One shaft for a servo motor: 3,000 rpm, 60 Nm peak, and 2,050 N across the middle of its output end. 3,000 a year. Stations run rearward from the flange face.

- Output end: 32 k6, plain, −60 to 0, M10 centre thread.
- Rubber lip seal on 40, from 1 to 8; bearing 6208 (bore 40), 13 to 31, pressed on from the front.
- Rotor pack, bore 45, 57 to 217, shrunk on from the rear, key 14 × 9 × 140.
- Brake hub, bore 32, from 240, key 10 × 8 × 28; a 1 mm shim; bearing 6206 (bore 30), 278 to 294; lock nut M30 × 1.5, 9 long. The nut clamps all of these.
- Feedback hubs: bore 20, 304 to 333, M3 set screw at 329; bore 16, 340 to 355, set screw at 350.5. Both must line up with the rotor's key.
- A free 12 mm stub ends at 385.

The diameters fall towards both ends from a 52 mm collar, so every part slides on from its own side. The collar, from 31 to 57, stops the front bearing on one face and the rotor pack on the other. A second shoulder at 240 takes the clamp force of the lock nut through hub, shim and bearing.

The weakest loaded section is the step at the flange face: 2,050 × 30 = 61.5 Nm on 32 mm is 19 MPa, with 9 MPa of shear from 60 Nm. C45 carries that easily. It is turned from bar and its seats are ground between centres. With a centre at the output end alone, the other end of the 445 mm shaft would have nothing to run on. So the stub's end has a 60° centre too, 2.5 mm drill and 5.3 mm across.

Both journals are k6. The core's seat is 45.036 mm, a light shrink that the key backs up. The seal's track is hardened, since the lip runs on it and the bearing is pressed across it. The lip needs about 37 mm to start on, and a 0.5 mm lead-in at the flange face would narrow only to 39 mm, so the lip could catch or fold. The lead-in there is therefore 1.5 mm deep and 3 mm long: it widens from 37 to 40 mm at 27°, and the seal needs no fitting cone. It ends at 3, and the lip runs at about 5.6. An undercut ends the M30 thread at the journal. Both keyways and the two set-screw flats lie on one side, which lines the feedback up with the poles.

The model, in CadQuery:

```python
"""Shaft."""

from math import radians, tan
import cadquery as cq

LEAD = 0.5  # lead-in chamfer
LIP_LEAD, LIP_LEAD_L = 1.5, 3  # the seal's lip starts on 37 and widens to 40
TAP_DRILL = {2.5: 2.05, 3: 2.5, 4: 3.3, 5: 4.2, 6: 5, 8: 6.8, 10: 8.5}
DRILL_POINT = 140
FLANGE_T = 17
HOUSING_L = 260
SHIELD_AT = FLANGE_T + HOUSING_L
STACK_AT = 62
STACK_L = 150
STACK_END = STACK_AT + STACK_L
SPRING_AT, SPRING_L = 10, 3
FRONT_BEARING = (40, 80, 18)  # 6208
FRONT_BEARING_AT = SPRING_AT + SPRING_L
REAR_BEARING = (30, 62, 16)
REAR_BEARING_Z = 1
BRAKE_Z = -3
BRAKE_AT, BRAKE_HUB_L = SHIELD_AT + BRAKE_Z, 34  # its flange's station, and how far the hub reaches forward of it
SHIM = 1  # between hub and bearing, picked in steps of 0.1 by a depth gauge before the bearing goes on
END_D, END_L, CENTRE_THREAD, CENTRE_D = 32, 60, (10, 22, 28), 14
STUB_CENTRE_D, STUB_DRILL_D, STUB_DRILL_L = 5.3, 2.5, 5.5  # the seats are ground between centres
END_GRIP = 0.01  # the middle of k6
END_R = (END_D + END_GRIP) / 2
PLATE_THICK = 5  # rotor end plates
COLLAR_R, COLLAR_AT, PACK_AT, PACK_END = 26, FRONT_BEARING_AT + FRONT_BEARING[2], STACK_AT - PLATE_THICK, STACK_END + PLATE_THICK
REAR_BEARING_AT = SHIELD_AT + REAR_BEARING_Z
HUB_AT, JOURNAL_AT, NUT_AT = BRAKE_AT - BRAKE_HUB_L, REAR_BEARING_AT - SHIM - 0.5, REAR_BEARING_AT + REAR_BEARING[2]
TACHO_HUB_AT, POSITION_HUB_AT, STUB_AT, SHAFT_END = 304, 340, 355, 385
BRAKE_SEAT_R, CORE_SEAT_R, TACHO_SEAT_R, POSITION_SEAT_R = 16, 22.5, 10, 8
NUT_D = 30
UNDERCUT_R, UNDERCUT_AT, UNDERCUT_W = 13.85, NUT_AT - 1.5, 3  # DIN 76, for the nut's thread
THREAD_AT = UNDERCUT_AT + UNDERCUT_W
SLIP = 0.02  # off a seat's radius
BEARING_GRIP, CORE_GRIP, KEY_GRIP = 0.014, 0.036, 0.03  # interference: journals k6, the shrunk core, keyways P9
FRONT_JOURNAL_R, REAR_JOURNAL_R = ((bearing[0] + BEARING_GRIP) / 2 for bearing in (FRONT_BEARING, REAR_BEARING))
CORE_FIT_R = CORE_SEAT_R + CORE_GRIP / 2
STEPS = [(END_R, -END_L), (FRONT_JOURNAL_R, 0), (COLLAR_R, COLLAR_AT), (CORE_FIT_R, PACK_AT), (21.5, PACK_END + 3),
         (BRAKE_SEAT_R - SLIP, HUB_AT), (REAR_JOURNAL_R, JOURNAL_AT), (NUT_D / 2, UNDERCUT_AT + UNDERCUT_W / 2), (TACHO_SEAT_R - SLIP, TACHO_HUB_AT),
         (POSITION_SEAT_R - SLIP, POSITION_HUB_AT), (6, STUB_AT)]  # radius, from station
BRAKE_KEY = (10, 8, 28, (HUB_AT + JOURNAL_AT) / 2, BRAKE_SEAT_R - 5)  # DIN 6885: w, h, l, middle, floor
CORE_KEY = (14, 9, 140, STACK_AT + STACK_L / 2, CORE_SEAT_R - 5.5)
TACHO_SCREW_AT, POSITION_SCREW_AT, FLAT_DEPTH, FLAT_L = 329, 350.5, 0.6, 6
CORE_R = 43


def turned(corners):
    """A solid of revolution about Z through (radius, z) corners."""
    return cq.Workplane("XZ").polyline(corners).close().revolve(360, (0, 0, 0), (0, 1, 0))


def ring(inner, outer, z0, z1):
    return turned([(inner, z0), (outer, z0), (outer, z1), (inner, z1)])


def point_of(d):
    return d / 2 / tan(radians(DRILL_POINT / 2))


def shaft_outline():
    """From the output end to the rear stub; every step's outer edge has a lead-in."""
    path = [(END_R - 1, -END_L), (END_R, 1 - END_L)]
    for (before, _), (radius, z) in zip(STEPS, STEPS[1:]):
        lead = 1 if before == NUT_D / 2 else LEAD if abs(radius - before) > 1.5 else 0.3
        if radius == NUT_D / 2:  # the journal runs out in the undercut
            path += [(before, z - 1), (radius, z + 1)]
        elif radius == FRONT_JOURNAL_R:  # the seal's lip goes on over this step
            path += [(before, z), (radius - LIP_LEAD, z), (radius, z + LIP_LEAD_L)]
        elif radius > before:
            path += [(before, z), (radius - lead, z), (radius, z + lead)]
        else:
            path += [(before, z - lead), (before - lead, z), (radius, z)]
    return path + [(STEPS[-1][0], SHAFT_END - LEAD), (STEPS[-1][0] - LEAD, SHAFT_END)]


FLATS = [(TACHO_SEAT_R - FLAT_DEPTH, TACHO_SCREW_AT), (POSITION_SEAT_R - FLAT_DEPTH, POSITION_SCREW_AT)]

shaft = turned([(0, -END_L), *shaft_outline(), (0, SHAFT_END)])
shaft = shaft.cut(ring(UNDERCUT_R, CORE_R, UNDERCUT_AT, THREAD_AT))

# tapped centre in the output end
size, thread, drill = CENTRE_THREAD
core = TAP_DRILL[size]
shaft = shaft.faces("<Z").workplane().cskHole(size, CENTRE_D, 60, depth=thread)
shaft = shaft.cut(turned([(0, -END_L), (core / 2, -END_L), (core / 2, drill - END_L), (0, drill + point_of(core) - END_L)]))

# centre in the rear stub
shaft = shaft.faces(">Z").workplane().cskHole(STUB_DRILL_D, STUB_CENTRE_D, 60, depth=STUB_DRILL_L)

for width, height, length, middle, floor in (BRAKE_KEY, CORE_KEY):
    keyway = cq.Workplane(cq.Plane(origin=(0, floor, middle), xDir=(0, 0, 1), normal=(0, 1, 0)))
    shaft = shaft.cut(keyway.slot2D(length, width - KEY_GRIP).extrude(height))

for height, z in FLATS:
    shaft = shaft.cut(cq.Workplane("XY").box(2 * TACHO_SEAT_R, 2, FLAT_L).translate((0, height + 1, z)))

result = shaft
```
